Two of these side members, 100 a year, join the front and rear crossmembers of a driverless crawler tractor, 100 mm square tubes with 1,835 mm between them; lengths count back from the front one. Two 100 mm axle tubes cross underneath, centred at 475 and 1,475 mm, with collars against both flanks at the rear one and a sill along the outer flank. On top sit battery mounts (M12, on the centreline, at 595, 830, 1,065), hoop feet (M8, 22 mm either side, at 497, 1,165, 1,653), floors (M8, 20 mm outboard, at 45, 410, 549, 1,111, 1,255, 1,565), the tail floor (M8, 20 mm inboard, at 1,715, 1,805) and, on the left only, earth leads (M6, 20 mm inboard, at 115, 315, 1,305, 1,395); a full lift bends each member with 8.7 kNm just behind the rear axle, in mud and rain.

Bending at the rear axle sets the section. A 100 × 100 × 10 tube in S355 has a modulus of about 90 cm³, so 8.7 kNm give 97 MPa. That leaves room for the welds, which see more than the plain tube. It also matches the crossmembers' height, so the ends are plain square saw cuts.

The 10 mm wall is thick enough to tap directly: an M12 screw gets more than five turns, and no nuts have to be reached inside a closed tube. The threads are cut after welding, when the frame has stopped moving.

Floor screws lie outboard on one stretch and inboard on another, which would make a left and a right piece. I drill each of those places on both sides of the centreline instead. Half of those holes stay empty, and one piece serves both sides. Left open, the empty ones would let rain into a tube that has no drain. So I close these eight M8 holes, and the right piece's four M6 earth holes, with set screws 8 mm long in sealant, sunk flush, before the floors go on.

The part in FreeCAD (millimetres):

```python
"""Rail. It runs along y, and its front end, from which the brief counts, is at y = -875. x and z start from the tube's centreline: +x is the machine's left, z is up."""

import math
import FreeCAD as App
import Part
from FreeCAD import Vector

SEAM_FRONT = -400
SEAM_REAR = 800
BOX = 100
RAIL_WALL = 10
BOX_R = 16
RAIL_X, FRONT_Y = 616, -975
REAR_Y = 1060
FLOORS = ((-870, -425), (340, 730))
FLOOR_SCREWS = [[(s * (RAIL_X + 20), y) for s in (1, -1) for y in (a + 40, b - 40)] for a, b in FLOORS]
HOOP_YS = (SEAM_FRONT + 22, 290, SEAM_REAR - 22)
FOOT_SCREW_XS = (RAIL_X - 22, RAIL_X + 22)
BELLY_SCREWS = [(s * (RAIL_X + 20), y) for s in (1, -1) for y in (-326, 236)]
TAIL_FLOOR_SCREWS = [(s * (RAIL_X - 20), y) for s in (1, -1) for y in (840, 930)]
PACK_MOUNT_YS = (-280, -45, 190)
FRAME_EARTHS = [(RAIL_X - 20, y) for y in (-760, 430, 520, -560)]  # charger, battery, pump inverter, deck


def bore(piece, places, d, depth):
    """Round holes from places (point, outward direction) into a piece."""
    return piece.cut([Part.makeCylinder(d / 2, depth + 3, Vector(*p) + Vector(*n) * 3, Vector(*n) * -1) for p, n in places])


def rounded_bar(size, radius, start, end):
    """Square bar along y with rounded long edges."""
    bar = Part.makeBox(size, end - start, size, Vector(-size / 2, start, -size / 2))
    return bar.makeFillet(radius, [e for e in bar.Edges if abs(e.BoundBox.YLength - (end - start)) < 0.01])


def box_tube(size, wall, radius, start, end):
    """Square tube along y."""
    return rounded_bar(size, radius, start, end).cut(rounded_bar(size - 2 * wall, radius - wall, start, end))


top = lambda x, y: ((x, y, BOX / 2), (0, 0, 1))
# Holes that stay empty, eight M8 in each piece and four M6 in the right one, are closed with flush set screws in sealant
rail = box_tube(BOX, RAIL_WALL, BOX_R, FRONT_Y + BOX, REAR_Y - BOX)
rail = bore(rail, [top(x - RAIL_X, y) for x in FOOT_SCREW_XS for y in HOOP_YS] + [top(x - math.copysign(RAIL_X, x), y) for x, y in sum(FLOOR_SCREWS, BELLY_SCREWS + TAIL_FLOOR_SCREWS)], 8, RAIL_WALL + 1)
rail = bore(rail, [top(0, y) for y in PACK_MOUNT_YS], 12, RAIL_WALL + 1)
rail = bore(rail, [top(x - RAIL_X, y) for x, y in FRAME_EARTHS], 6, RAIL_WALL + 1)

result = rail
Part.show(result)
```
